- Job: the deck of a server sled's upper tier, over a lower tray. Datum: the sled's lower left front corner, x right, y rear, z up, mm. 12,000 a year.
- Deck underside z=41; outer right face x=167.2, bay wall 167.9.
- Lower tray: tabs 12x1 at x=162.7, y=90, 190; left wall's inner face x=1, M2.5 screws at y=276, 283, z=35.
- M3 posts (134.4,44.2) (131.7,109.3) (132,247) (52.4,277.5).
- Lower card: x 4–115, y 2–256, underside z=44.4, parts 2.7 below that.
- Riser board, upright beside the card: x 118.6–120.2, y 36–234, lower edge z=41.
- Front panel: lower flange z=41.2–42, back to y=5.
- Lower fan cage, drawn out to the rear: x 3.6–131.2, top z=41.8, from y=283.7 back; its finger tab, x 114–128.5, reaches forward to y=275.8.
- Clinched standoffs, hole 4.2: power board (153.3,64.3) (134,124) (134,227.5) (156.5,249); side rail x=158.5, y=44.5, 120, 225, with tongues 32 long and 1.5 thick through the right wall.
- Fan cage: right face x=131.2, M3 at y=301, z=75.5; pins, hole 4.2, (26,278.5) (93,278.5); peg 3 from behind to y=318, z=54.
- Guide block, front of its support y=290: rivets x=146, 155 at z=48 and, in the deck, y=266. Chassis connectors behind, x 142–162.
- Right wall rivets (y,z): (5,49.5) (5,71.5) (14.5,71.5) (32,71.5); z=69.5, y=48, 115, 182, 249, 286.

The lower card, the riser board and the lower fan cage decide the outline. The card's parts may hang to z = 41.7, below the deck's top at 42, so the floor is cut away under the whole card. Over a corner of floor they would have only 2.4, which is 0.3 less than the 2.7 they may take, and a part there could short on the steel, so the opening's edge runs straight at x = 123 from the front to y = 257. The front panel's lower flange, its top at 42 too, takes the same 0.3 from parts between y = 2 and 5; its designer is asked to free that strip. The riser board reaches down to z = 41, so the opening runs on past it, and behind y = 283 the floor makes way for the lower fan cage, whose top is at z = 41.8. What is left is an L: a strip along the right wall and one across the rear.

Galvanised steel 1.0 from a progressive die suits this, with floor, right wall and a short left wall in one piece. The left wall reaches down inside the lower tray to z = 29.5. Drawn collars there give the M2.5 screws 2 mm of thread. On the right, two slots drop over the lower tray's tabs, so that side needs no screws in the wall.

The right wall is long and thin, so it has two ribs, each 121 long and 0.6 high. They stand outward and leave 0.1 to the bay's wall, which has to be gauged.

Two uprights are bent from the floor: one for the guide block, one for the fan cage's screw, which runs on forward as a low wall to stiffen it. Behind the guide block the floor is open for the chassis' connectors.

The part in FreeCAD (millimetres):

```python
"""Upper tray. An L of floor round the cards' room. Its short left wall reaches down inside the lower tray's."""

import FreeCAD as App
import Part
from FreeCAD import Vector

WIDTH, HEIGHT, DECK, LENGTH = 167.2, 83.25, 41, 324
THICK = 1.0
FLOOR = DECK + THICK
UPPER_WALL, UPPER_REAR = 76.5, 283
LEDGE_IN = 4
RIVET_Y = 5
RIVET_HOLE = 2.6
RIVET_HEAD = 3.8
FLAT_D = 2.5
M3_CLEAR = 3.4
CLINCH_HOLE = 4.2
PIN_D = 3
STIFFENER_RIVETS = [(y, 69.5) for y in (48, 115, 182, 249, 286)]
PANEL_RIVETS = [(RIVET_Y, 49.5), *[(y, 71.5) for y in (RIVET_Y, 14.5, 32)]]
KEYS, KEY_L = (90, 190), 12  # y of the tabs that rise from the lower right wall through the deck
TIE_SCREWS = [(y, 35) for y in (276, 283)]  # (y, z) on the lower left wall
DECK_REAR, SKIRT_Z = 257, 29.5  # where the deck's rear strip begins, and how deep the skirts reach inside the lower wall
DECK_POSTS = [(134.4, 44.2), (131.7, 109.3), (132, 247), (52.4, 277.5)]
CAGE_X = (3.6, 131.2)
CAGE_H = 40.8
CAGE_PINS, CAGE_SCREW, CAGE_PEG = [(26, 278.5), (93, 278.5)], (301, 33.5), (318, 12)  # screw and peg: y, and z over the floor
WALL_RIB = (56.2, 121, 13.3, 0.6)  # z, length, width, height
WALL_RIB_Y = (85.5, 210.5)  # one rib, in two lengths that the die takes
POWER_SCREWS = [(153.3, 64.3), (134, 124), (134, 227.5), (156.5, 249)]
BLOCK_Y = 290
BLOCK_RIVETS, TOE_RIVETS = ([(v, x) for x in (146, 155)] for v in (48, 266))  # (z, x) on the tab and (y, x) on the floor
RAIL_WALL = 1.5
RAIL_SCREWS, RAIL_TONGUE = [(158.5, y) for y in (44.5, 120, 225)], 32

X, Y, Z = Vector(1, 0, 0), Vector(0, 1, 0), Vector(0, 0, 1)


def block(x, y, z):
    return Part.makeBox(x[1] - x[0], y[1] - y[0], z[1] - z[0], Vector(x[0], y[0], z[0]))


def prism(points, height):
    return Part.Face(Part.makePolygon(points + points[:1])).extrude(height)


def rounded(solid, radius, axis, where=lambda c: True):
    """Fillet the straight edges along axis whose midpoint passes the test."""
    edges = [
        e for e in solid.Edges
        if e.Curve.Direction.cross(axis).Length < 1e-6 and where(e.CenterOfMass)
    ]
    return solid.makeFillet(radius, edges)


def hole(diameter, start, direction, depth=THICK):
    return Part.makeCylinder(diameter / 2, depth, start, direction)


def rivet_hole(start, direction):
    """Rivet hole with a 90 degree countersink at its start."""
    sink = Part.makeCone(RIVET_HEAD / 2, 0, RIVET_HEAD / 2, start, direction)
    return hole(RIVET_HOLE, start, direction).fuse(sink)


tab_x = CAGE_X[1] + 2 * THICK
inner, wall, left = WIDTH - 2 * THICK, (WIDTH - THICK, WIDTH), (THICK, 2 * THICK)

# floor and side walls, bent from one sheet
outside = rounded(
    block((THICK, WIDTH), (0, LENGTH), (DECK, HEIGHT - 2.5)),
    2 * THICK, Y, lambda c: c.z < FLOOR,
)
inside = rounded(
    block((left[1], wall[0]), (0, LENGTH), (FLOOR, HEIGHT)),
    THICK, Y, lambda c: c.z < FLOOR + THICK,
)
tray = outside.cut(inside)
tray = tray.cut(block((inner, WIDTH + THICK), (0, LENGTH), (UPPER_WALL, HEIGHT)))
tray = tray.cut(block((0, WIDTH), (0, 8.5), (DECK, FLOOR + 1.5)))  # the panel's lower flange lies here

# the cards' room
room = rounded(
    block((0, 123), (0, DECK_REAR), (DECK, HEIGHT)),  # no floor under the lower card's parts
    2, Z, lambda c: c.x > 1 and c.y > 1,
)
rear = prism(
    [
        Vector(x, y, DECK)
        for x, y in [
            (0, 270), (17, 270), (17, UPPER_REAR), (112, UPPER_REAR),
            (112, 274.5), (tab_x, 274.5), (tab_x, LENGTH), (0, LENGTH),
        ]
    ],
    Vector(0, 0, THICK + 2),
)
rear = rounded(rear, 1, Z, lambda c: c.x > 10 and c.y < 272)
tray = tray.cut(room).cut(rear)

# left skirt
skirt = block(left, (271.5, LENGTH), (SKIRT_Z, 50))
tray = tray.fuse(rounded(skirt, 2, X, lambda c: c.z < DECK))

# rear right corner of the floor and wall
tray = tray.cut(block((tab_x, 162.5), (309, LENGTH), (DECK, FLOOR + 2)))
tray = tray.cut(block((141, 162.5), (BLOCK_Y - THICK, LENGTH), (DECK, FLOOR + 2)))
tray = tray.cut(
    prism(
        [
            Vector(wall[0], y, z)
            for y, z in [(287, UPPER_WALL), (292, 71), (LENGTH, 71), (LENGTH, UPPER_WALL)]
        ],
        Vector(THICK, 0, 0),
    )
)
for _, y in RAIL_SCREWS:
    tray = tray.cut(
        block(
            (inner - 0.5, WIDTH),
            (y - RAIL_TONGUE / 2 - 1, y + RAIL_TONGUE / 2 + 1),
            (DECK, FLOOR + RAIL_WALL + 0.4),
        )
    )

# carries the guide block
outside = rounded(
    block((142.5, 161), (BLOCK_Y - 4, BLOCK_Y + THICK), (DECK, 52.5)),
    2 * THICK, X, lambda c: c.y > BLOCK_Y and c.z < FLOOR,
)
inside = rounded(
    block((142.5, 161), (BLOCK_Y - 4, BLOCK_Y), (FLOOR, 52.5)),
    THICK, X, lambda c: c.y > BLOCK_Y - THICK and c.z < FLOOR + THICK,
)
tray = tray.fuse(outside.cut(inside))

# What holds a fan cage: an upright for its screw, holes for the keyhole pins, and a slot in the left wall for its peg.
brace = 18
screw_y, screw_z = CAGE_SCREW[0], FLOOR + CAGE_SCREW[1]
peg_y, peg_z = CAGE_PEG[0], FLOOR + CAGE_PEG[1]
upright_x = CAGE_X[1] + THICK / 2 + 5
upright_y = (screw_y - 7 - brace, screw_y + 7)
outside = rounded(
    block((CAGE_X[1], upright_x), upright_y, (DECK, screw_z + 4.5)),
    2 * THICK, Y, lambda c: c.x < tab_x and c.z < FLOOR,
)
inside = rounded(
    block((CAGE_X[1] + THICK, upright_x), upright_y, (FLOOR, screw_z + 4.5)),
    THICK, Y, lambda c: c.x < tab_x and c.z < FLOOR + THICK,
)
upright = outside.cut(inside)
# the upright runs on forward as a low wall, which stiffens it
upright = upright.cut(
    block(
        (CAGE_X[1] - THICK, CAGE_X[1] + 2 * THICK),
        (screw_y - 7 - brace, screw_y - 7),
        (FLOOR + 9, FLOOR + CAGE_H),
    )
)
peg_l, peg_w = 2 * (LENGTH - peg_y) + PIN_D + 2, PIN_D + 0.4
peg_slot = rounded(
    block(
        (0, 2 * THICK),
        (LENGTH - peg_l / 2, LENGTH + peg_l / 2),
        (peg_z - peg_w / 2, peg_z + peg_w / 2),
    ),
    1.5, X,
)
tray = tray.fuse(upright)
tray = tray.cut(hole(M3_CLEAR, Vector(CAGE_X[1], screw_y, screw_z), X))
for x, y in CAGE_PINS:
    tray = tray.cut(hole(CLINCH_HOLE, Vector(x, y, DECK), Z))
tray = tray.cut(peg_slot)

# collars drawn from the sheet, as high as it is thick, and tapped
for y, z in TIE_SCREWS:
    tray = tray.fuse(hole(FLAT_D + THICK, Vector(left[1], y, z), X))
    tray = tray.cut(hole(FLAT_D, Vector(left[0], y, z), X, 2 * THICK))

key_x = WIDTH - LEDGE_IN - THICK / 2
key_w, key_l = THICK + 0.6, KEY_L + 0.5
for y in KEYS:
    key_slot = block(
        (key_x - key_w / 2, key_x + key_w / 2),
        (y - key_l / 2, y + key_l / 2),
        (DECK, FLOOR),
    )
    tray = tray.cut(rounded(key_slot, 0.3, Z))

# ribs with a flat top and walls at 45 degrees, raised from the sheet's face
rib_z, rib_l, rib_w, rise = WALL_RIB
for y in WALL_RIB_Y:
    rib = block(
        (WIDTH - THICK / 2, WIDTH + rise),  # rooted in the sheet
        (y - rib_l / 2 - rise, y + rib_l / 2 + rise),
        (rib_z - rib_w / 2 - rise, rib_z + rib_w / 2 + rise),
    )
    rib = rounded(rib, 1 + rise, X)
    top = max(rib.Faces, key=lambda f: f.CenterOfMass.x)
    rib = rib.makeChamfer(rise, top.Edges)
    tray = tray.fuse(rib).cut(rib.translated(Vector(-THICK, 0, 0)))

# rivet and screw holes
holes = [rivet_hole(Vector(x, BLOCK_Y + THICK, z), -Y) for z, x in BLOCK_RIVETS]
holes += [rivet_hole(Vector(x, y, DECK), Z) for y, x in TOE_RIVETS]
holes += [hole(M3_CLEAR, Vector(x, y, DECK), Z) for x, y in DECK_POSTS]
holes += [hole(CLINCH_HOLE, Vector(x, y, DECK), Z) for x, y in POWER_SCREWS + RAIL_SCREWS]
holes.append(hole(PIN_D, Vector(WIDTH, 6.5, 61), -X))
holes += [rivet_hole(Vector(WIDTH, y, z), -X) for y, z in PANEL_RIVETS + STIFFENER_RIVETS]
for h in holes:
    tray = tray.cut(h)

result = tray.removeSplitter()
Part.show(result)
```
